Design the pressure cylinder of a 20-ton jack: 693 bar in use, 748 at relief. Heights are from the seat in the cast base.

- Base: a recess 76 across and 5 deep, then an M78x2 thread up to 22. An O-ring 62 x 2 seals the foot on the seat. The cylinder is screwed home with 100 N·m before anything is fitted above.
- Piston: 59.92 across, with a 60 mm lip seal that goes in from the top. The lip starts at 7.5.
- Top nut: an M70x1.5 thread from 158 to 172, with its stop face at 172. Its skirt is 77.6 across, and its flange clamps the tank's shell down on the base.

After 145 mm of travel the pressure must bleed into the oil tank that surrounds the cylinder, so that the piston never hits the nut under load. 1,500 a year.

The seal sets a 60 bore and the base a 78 outside. In the plain wall the hoop stress is 69.3 × (78² + 60²) / (78² − 60²) = 270 MPa. The O-ring needs a rebate at the foot, 66 across and 1.5 high, inside a nose of 75. Taken as a free ring, that band sees about 545 MPa. S355 is out; 42CrMo4 tube, quenched and tempered, holds.

It is 171 long, 1 short of the nut's stop face, so the nut tightens on the tank's shell and doesn't land on the cylinder first. The neck steps down to 70 at 155.5.

A 1 mm hole at 153 opens as the lip passes, at 145 of travel. Its outer 5 mm is drilled 2 wide, so the fine drill cuts only the last 4.

A blind 6 mm hole at 149 takes a pin spanner for the 100 N·m. The bore is turned, honed and polished, and its mouth opens to 62 to lead the seal in.

CAD program (CadQuery, mm):

```python
"""Cylinder. The solid's Z counts from the seat, as in the brief.

CYLINDER_TOP and the sizes ending in _Z count from the underside of the jack's base, 26 below the seat.
"""

from math import radians, tan
import cadquery as cq

STROKE = 150
BORE = 60
CYLINDER_D = 78
FLOOR_Z = 26
CYLINDER_NOSE_D = 75
CYLINDER_NOSE_L = 6
NECK_D = 70
NECK_Z = 181.5
REBATE_D, REBATE_H = 66, 1.5  # O-ring 62 x 2 under the cylinder's foot, which the oil presses outward
SPANNER_D, SPANNER_DEPTH, SPANNER_Z = 6, 5, 175  # for a DIN 1810 B pin spanner; 100 Nm seats the cylinder
BYPASS_D, BYPASS_Z, BYPASS_MOUTH, BYPASS_STEP = 1, 179, 2, 5  # bleeds the oil off 5 short of the stop
PISTON_L = 22
STOP_Z = FLOOR_Z + PISTON_L + STROKE
CYLINDER_TOP = STOP_Z - 1
POINT = tan(radians(31))  # a drill point's length over its radius


def half_section(*corners):
    """Half section of a round piece about Z; a corner is (diameter, z)."""
    return cq.Workplane("XZ").polyline([(d / 2, z) for d, z in corners]).close()


def drilling(at, along, d, tip):
    """The room that a twist drill leaves when its tip has gone so deep."""
    hole = half_section((0, 0), (d, 0), (d, tip - d / 2 * POINT), (0, tip)).revolve(360, (0, 0, 0), (0, 1, 0))
    return cq.Workplane(obj=hole.val().moved(cq.Plane(origin=at, normal=along).location))


top, neck = CYLINDER_TOP - FLOOR_Z, NECK_Z - FLOOR_Z
cylinder = half_section(
    (BORE, REBATE_H), (REBATE_D, REBATE_H), (REBATE_D, 0), (CYLINDER_NOSE_D, 0), (CYLINDER_NOSE_D, CYLINDER_NOSE_L),
    (CYLINDER_D, CYLINDER_NOSE_L + 1.5), (CYLINDER_D, neck - 0.5), (CYLINDER_D - 2 * 0.5, neck),
    (NECK_D, neck), (NECK_D, top - 1), (NECK_D - 2 * 1, top),
    (BORE + 2, top), (BORE, top - 3),
).revolve(360, (0, 0, 0), (0, 1, 0))

bypass = cq.Workplane("YZ", origin=(0, 0, BYPASS_Z - FLOOR_Z)).circle(BYPASS_D / 2).extrude(CYLINDER_D)
result = (
    cylinder
    .cut(bypass)
    .cut(drilling((CYLINDER_D / 2, 0, BYPASS_Z - FLOOR_Z), (-1, 0, 0), BYPASS_MOUTH, BYPASS_STEP))
    .cut(drilling((-CYLINDER_D / 2, 0, SPANNER_Z - FLOOR_Z), (1, 0, 0), SPANNER_D, SPANNER_DEPTH))
)
```
